We need 20,000 a year of the coloured rear cover of a toy robot, through which a child reaches into a hand grip. It must come off by prising, since screws lie behind it.

Datum: floor and body axis, rear at -y, mm.

- Recess in the shell: 1.8 deep in a 140 cylinder with a half ball above z 135.5, from z 51.6 to 171.9, arched over each flank up to z 131. Above that, a like cover on the front meets this one at y 0.
- Catches for snap fits: openings 2.6 x 8.6, outer edge at x ±36.3, far face at y -44, z 92 and 150. Each catch is 2.6 thick; nearer the skin its opening widens outward to x ±37.35.
- Grip: rounded triangle 64 x 39, z 120.7 to 159.7. The shell's own opening is 2.2 larger all round, measured outward from x 0, z 138, and has a raw edge; a cup begins 3.85 under the skin.
- A 3 mm pin must reach a reset button at x 0, z 75.7.
- Clear a 36.3 radius ball at (0, -60, 32), and 26 radius balls at (±85, 0, 158) with 18.5 shafts.
- Lifting force at the grip: 16 N.

A hand goes through this panel, so the grip's edge matters most. I carry the panel inward as a collar 1.7 mm thick, or 1.3 mm beside the lower corners, which lines the shell's raw opening with 0.4 to 0.5 mm of play and stops just short of the cup. The outer edge is rounded to 1.2 mm. The inner edge is rounded to 0.8 mm, since fingers that hook behind the panel to lift would otherwise bear on a sharp corner; where the collar is thinnest, 0.5 mm of its end stays flat. The same fingers bear on the shell's raw edge, which reaches 0.1 mm farther in than the collar, so I ask the shell's designer to round it to 0.5 mm before the moulds are made. The opening widens outward by 1.5 degrees from the inner round, where the mould's halves must meet without flash, so the collar leaves the mould with the panel.

The panel is ABS moulded in its colour, 2.05 mm thick and 0.3 mm proud of the shell. Four hooks with 0.8 mm barbs hold it, and the barbs' backs slope at 45 degrees so that it can be prised off. If the hooks' sides alone took the 16 N, each would carry 4 N on a lever of about 13 mm: 52 N mm on a 2 × 8 mm root is 2.4 MPa.

A 3.2 mm hole passes the reset pin. The lower edge is cut to a ball 0.3 mm larger than the one it clears.

The part in CadQuery (millimetres):

```python
"""Back panel."""

import math
import cadquery as cq

DRAFT = 0.6  # degrees, on the hooks and the panel's top edge
SLOPE = math.tan(math.radians(DRAFT))
HOOK_T, BARB, NOTCH, HOOK_NOSE = 2.0, 0.8, 4.0, 3.3  # snap hooks
TORSO_R, DOME_Z = 70, 135.5
CREASE_Z = 43.5
SEAM = 0.4
PANEL_PROUD, RECESS = 0.3, 1.8
LINED = RECESS + 2  # the shell's inside behind a panel
PANEL_TOP, PANEL_LOW = 171.5, 52
ARCH = [(42, 60), (40.3, 74), (37.5, 88), (33.7, 101), (28.4, 112.5), (22.5, 121), (13, 128), (0, 131)]  # y, z
PANEL_HOOKS, PANEL_CATCH, PANEL_HOOK_W = [(37, 92), (37, 150)], 44, 8  # x, z; y
GRIP = [(9, 158), (18, 152.3), (26.5, 143.2), (31.7, 133), (29.4, 126.8), (19, 123)]  # x, z
GRIP_TOP, GRIP_LOW, GRIP_LIP, GRIP_BACK = 159.7, 120.7, 1.2, 0.8  # the last two round its outer and inner edges
CUP_Z = 138
RESET_Z, RESET_D = 75.7, 3.2
POD_R = 36.3
POD_Z = 32
REAR_POD_Y = -60
SHOULDER_X = 85
SHOULDER_Z = 158
BALL_R = 26
HUB_D = 18.5


def hook(length, width):
    """A hook's origin is on its catch; +y runs to its root, and its barb faces +x."""
    long = length + HOOK_NOSE
    g = SLOPE * long
    body = cq.Workplane(origin=(-HOOK_T, -HOOK_NOSE, -width / 2)).wedge(
        HOOK_T, long, width, -g, -g, HOOK_T + g, width + g, centered=False
    )
    lead_in = (
        cq.Workplane()
        .polyline([(0.2, -BARB), (-1.1, -HOOK_NOSE - 0.1), (0.2, -HOOK_NOSE - 0.1)])
        .close()
        .extrude(width, both=True)
    )
    # The relief behind a barb, whose 45 degree back lets go when the cover is prised
    notch = (
        cq.Workplane()
        .polyline([(-BARB, 0), (0.1, -BARB - 0.1), (2, -BARB - 0.1), (2, NOTCH), (-BARB, NOTCH)])
        .close()
        .extrude(width / 2 + 1, both=True)
    )
    return body.cut(lead_in).cut(notch)


def torso(inset=0):
    """Drum and dome, less inset all round."""
    r = TORSO_R - inset
    return (
        cq.Workplane("XZ")
        .moveTo(0, CREASE_Z)
        .lineTo(r, CREASE_Z)
        .lineTo(r, DOME_Z)
        .threePointArc((r * math.sqrt(0.5), DOME_Z + r * math.sqrt(0.5)), (0, DOME_Z + r))
        .close()
        .revolve(360, (0, 0), (0, 1))
    )


def panel_zone():
    """What the panel covers of the body, drawn at the front (+y)."""
    far = TORSO_R + 2
    return (
        cq.Workplane("YZ", origin=(-90, 0, 0))
        .spline(ARCH)
        .lineTo(-3, ARCH[-1][1])
        .lineTo(-3, PANEL_TOP)
        .lineTo(far, PANEL_TOP + far * SLOPE)
        .lineTo(far, PANEL_LOW)
        .close()
        .extrude(180)
    )


def grip_prism(grow, *ends):
    """The grip's outline, which opens outward by 1.5 degrees."""
    outline = [(0, GRIP_TOP), *GRIP, (0, GRIP_LOW), *((-x, z) for x, z in GRIP[::-1])]
    points = [cq.Vector(x, 0, z - CUP_Z) for x, z in outline]
    wires = []
    for y in ends:
        out = grow - 0.026 * (y + TORSO_R - LINED)
        section = [cq.Vector(0, y, CUP_Z) + p + p.normalized() * out for p in points]
        wires.append(cq.Wire.assembleEdges([cq.Edge.makeSpline(section, periodic=True)]))
    return cq.Workplane(obj=cq.Solid.makeLoft(wires, True))


def panel():
    """The panel without grip and reset hole, built at the front (+y); it is turned to the rear below."""
    behind = cq.Workplane("XZ", origin=(0, SEAM / 2, 0)).rect(300, 500).extrude(150)
    shoulder = cq.Workplane(origin=(SHOULDER_X, 0, SHOULDER_Z)).sphere(BALL_R + 0.7)
    hub = cq.Workplane("YZ", origin=(0, 0, SHOULDER_Z)).circle((HUB_D + 1.5) / 2).extrude(TORSO_R, both=True)
    cover = (
        torso(-PANEL_PROUD)
        .cut(torso(RECESS - 0.05))
        .intersect(panel_zone())
        .cut(behind)
        .cut(shoulder)
        .cut(shoulder.rotate((0, 0, 0), (0, 0, 1), 180))
        .cut(hub)
    )
    for x, z in PANEL_HOOKS:
        placed = hook(20, PANEL_HOOK_W).translate((x, PANEL_CATCH, z)).intersect(torso(0.8))
        cover = cover.union(placed).union(placed.mirror("YZ"))
    return cover


grip = grip_prism(0, -81, -49)


def grip_edge(inset):
    """Picks the grip's edges that lie this deep in the torso."""

    def picked(edge):
        middle = edge.positionAt(0.5)
        r = math.hypot(middle.x, middle.y, max(middle.z - DOME_Z, 0))
        if abs(TORSO_R - inset - r) > 0.01:
            return False
        return grip.val().distance(cq.Vertex.makeVertex(*middle.toTuple())) < 0.01

    return picked


# collar that lines the grip
collar = torso(0.8).cut(torso(LINED - 0.1)).intersect(grip_prism(1.7, -80, -50))

cover = panel().rotate((0, 0, 0), (0, 0, 1), 180).union(collar).cut(grip)
cover = cover.edges().filter(grip_edge(-PANEL_PROUD)).fillet(GRIP_LIP)
# Fingers lift on the collar's inner edge
cover = cover.edges().filter(grip_edge(LINED - 0.1)).fillet(GRIP_BACK)

pod = cq.Workplane(cq.Plane((0, REAR_POD_Y, POD_Z), (0, 1, 0), (0, 0, 1))).sphere(POD_R + 0.3)
reset = cq.Workplane("XZ", origin=(0, -TORSO_R - 2, RESET_Z)).circle(RESET_D / 2).extrude(-12)

result = cover.cut(pod).cut(reset)
```
